A 2 mm sheet-steel plate closes a service window in the flank of a robot's upper arm. It needs a seal that keeps out dust and hosed water, and half an hour under 1 m of water too, as the arm is rated IP67.

Coordinates lie in the arm's flat land, from the foot of the shoulder axis: x forward, z up the arm. The plate has four corners of 3.5 radius, centred at (49.5, 81), (26.5, 187), (−86, 184) and (−79.5, 72). Its edges are hollowed by arcs of 90.5 about (0, 0), 63.5 about (−31.8, 227.4) and 333 about (363.5, 206); the rear edge is straight.

The window is 88 × 48 with round ends, centred at (−26, 124). Only four M3 screws hold the plate: (−77.5, 75), (−82.5, 151), (27.5, 168) and (42, 100).

The opposite flank is a mirror image, so the yearly number is 800. Fitters take the plate off to reach the cables.

Neighbouring screws are up to 122 mm apart, and the plate is thin. On solid rubber it would bow between them and leak, so the seal must be soft: closed-cell EPDM foam, 1.5 mm thick, squeezed to 1 mm. Closed cells don't soak up water.

1 m of water presses with 10 kPa. At the screws soft EPDM foam, squeezed by a third, pushes back with about 30 kPa. Between them the plate bows out a little: the foam pushes with some 20 kPa on average, the water holds against it with 10, and the 10 left over bend a strip of plate 1 mm wide and 122 mm long by 5 × 0.01 × 122⁴ / (384 × 210,000 × 0.67) = 0.2 mm. Midway that leaves 0.3 of the 0.5 mm squeeze, or about 18 kPa, so the water stays out.

It is cut from sheet. The outline follows the plate 0.2 mm inside its edge. The opening is 2 mm larger all round than the window, which keeps foam off the cast edge and out of the cables' way.

The band is narrowest where the window comes near the hollow round the shoulder axis: 124.1 − 26 − 90.7 = 7.4 mm. Everywhere else it is wider, with the four 3.4 mm screw holes near its outer edge.

Turned over, the same piece fits the opposite flank.

The model, in build123d:

```python
"""Side gasket, flat as cut: x forward, y up the arm (the brief's z), z through the foam; the origin is the foot of the shoulder axis."""

import math
from collections import namedtuple
from functools import cache
from build123d import *

ARM_LENGTH = 440
FOAM = 1.5
CLEAR = {3: 3.4, 4: 4.5, 5: 5.5, 6: 6.6, 8: 9}
TAKE_UP = 1.5  # each motor with a belt slides so far either way
Belt = namedtuple("Belt", "pitch driver driven length width centres")
BELT = {1: Belt(5, 25, 40, 285, 12, 60), 3: Belt(5, 24, 24, 550, 10, 215), 4: Belt(3, 32, 48, 234, 9, 56.5), 5: Belt(3, 24, 36, 360, 6, 135)}
CHEEK_R = 88
COVER_SLANT = 8.5
KNEE = (-BELT[3].centres * math.sin(math.radians(COVER_SLANT)), ARM_LENGTH - BELT[3].centres * math.cos(math.radians(COVER_SLANT)))
SIDE_PLATE = [(49.5, 81, 3.5), (363.5, 206, -333), (26.5, 187, 3.5), (*KNEE, -63.5), (-86, 184, 3.5), (-79.5, 72, 3.5), (0, 0, -CHEEK_R - 2.5)]  # the last hollow lets the plate lift off past the round side of the shoulder, of radius CHEEK_R
SIDE_SCREWS = [(-77.5, 75), (-82.5, 151), (27.5, 168), (42, 100)]
SIDE_WINDOW = [(-6, 124, 24), (-46, 124, 24)]


def outline(circles, inset=0):
    """The taut line round circles (x, y, r), counter-clockwise; a negative r is a hollow."""
    circles = [(Vector(x, y), r - inset) for x, y, r in circles]
    if len(circles) == 1:
        return Wire([Edge.make_circle(circles[0][1], Plane(circles[0][0]))])
    runs = []
    for (a, ra), (b, rb) in zip(circles, circles[1:] + circles[:1]):
        way = math.atan2((b - a).Y, (b - a).X) + math.asin((ra - rb) / (b - a).length)
        out = Vector(math.sin(way), -math.cos(way))
        runs.append((a + out * ra, b + out * rb, Vector(math.cos(way), math.sin(way))))
    edges = []
    for (p, q, way), (then, _, _) in zip(runs, runs[1:] + runs[:1]):
        edges += [Edge.make_line(p, q), Edge.make_tangent_arc(q, way, then)]
    return Wire(edges)


def plate(face, thickness, *holes, slots=None):
    """A flat piece with groups of holes (diameter, spots) and slots (width, spots, direction) for tensioning a belt."""
    with BuildPart() as flat:
        with BuildSketch():
            add(face)
            for d, spots in holes:
                with Locations(*spots):
                    Circle(d / 2, mode=Mode.SUBTRACT)
            if slots:
                with Locations(*slots[1]):
                    SlotCenterToCenter(2 * TAKE_UP, slots[0], rotation=slots[2], mode=Mode.SUBTRACT)
        extrude(amount=thickness)
    return flat.part


def shape(circles, inset=0):
    return Face(outline(circles, inset))


@cache
def make_side_gasket():
    return plate(shape(SIDE_PLATE, 0.2) - shape(SIDE_WINDOW, -2), FOAM, (CLEAR[3], SIDE_SCREWS))


result = make_side_gasket()
```
